Behind the mast of a pallet truck a sheet guard keeps the load off the machinery. One of these posts stands at each side of it, bolted to the upright steel heel plate, and takes the push of the load so that the sheet does not. 400 a year.

Distances run rearward from the heel plate's rear face, heights from the floor.
- The heel plate is 15 mm thick, with 6.6 mm holes at heights 450 and 610, 174 mm from the truck's centreline. Screws come from the front.
- The guard's side flange lies 168 mm from the centreline. It has M5 nuts 22 mm behind the heel plate, at heights 471 and 634. Its face stands 39 mm behind the plate.
- Outward there is room to 185 mm from the centreline.

The truck can push itself against a load with 1.7 kN, all of it on one post.

The load must meet the post before the sheet, so the post reaches 43 mm back, 4 more than the guard's face. It is a flat bar on edge, laser-cut from 12 mm S235. The push runs straight through it into the heel plate: 1.7 kN on even 10 mm of its height is 1.7 / (12 × 10), or 14 MPa.

Two M6 threads are tapped 13 deep into its front edge for the screws through the heel plate. In 12 mm plate they leave 3 mm of steel on each side. Two cross holes of 5.5 let M5 screws pass from outside into the guard's nuts, so the guard comes off while the posts stay.

The post runs from height 426 to 654, which takes in all four screws. Its upper rear corner is cut back and rounded, so a load that comes down on it slides off.

CAD program (OpenSCAD, mm):

```openscad
// Guard post, seen from the side: x runs rearward, with the heel plate's rear face at x = 50,
// y is the height from the floor, and z = 0 is the middle of the post's thickness.

$fn = 96;

HEEL_X = 35;
HEEL_T = 15;
FORK_ROOT = HEEL_X + HEEL_T;
POST_T = 12;
GUARD_POST = [93, 426, 654];  // rear edge, bottom, top
GUARD_SCREW_X = 72;
GUARD_SCREW_Z = [471, 634];
POST_SCREW_Z = [450, 610];
PITCH_M6 = 1;
CORE_M6 = 5;
CLEAR_M5 = 5.5;
CORNER_R = 5;
eps = 1;

back = GUARD_POST[0];
bottom = GUARD_POST[1];
top = GUARD_POST[2];

module outline() {
    front_bottom = [FORK_ROOT, bottom];
    back_bottom = [back, bottom];
    front_top = [FORK_ROOT, top];

    // only the two corners of the sloping top edge are rounded
    hull() {
        offset(r = CORNER_R) offset(delta = -CORNER_R)
            polygon([front_bottom, back_bottom, [back, top - 9], [back - 10, top], front_top]);
        polygon([front_bottom, back_bottom, front_top]);
    }
}

// Blind thread down from the origin, with the tap drill's run-on and point.
module tapped(size, depth, pitch, core_d) {
    core = core_d / 2;
    end = depth + 3 * pitch;
    rotate_extrude()
        polygon([
            [0, eps], [size / 2, eps], [size / 2, -depth],
            [core, -depth], [core, -end], [0, -end - core * 0.6]
        ]);
}

difference() {
    linear_extrude(height = POST_T, center = true)
        difference() {
            outline();
            for (z = GUARD_SCREW_Z)
                translate([GUARD_SCREW_X, z]) circle(d = CLEAR_M5);
        }
    for (z = POST_SCREW_Z)
        translate([FORK_ROOT, z, 0]) rotate([0, -90, 0])
            tapped(6, 13, PITCH_M6, CORE_M6);
}
```
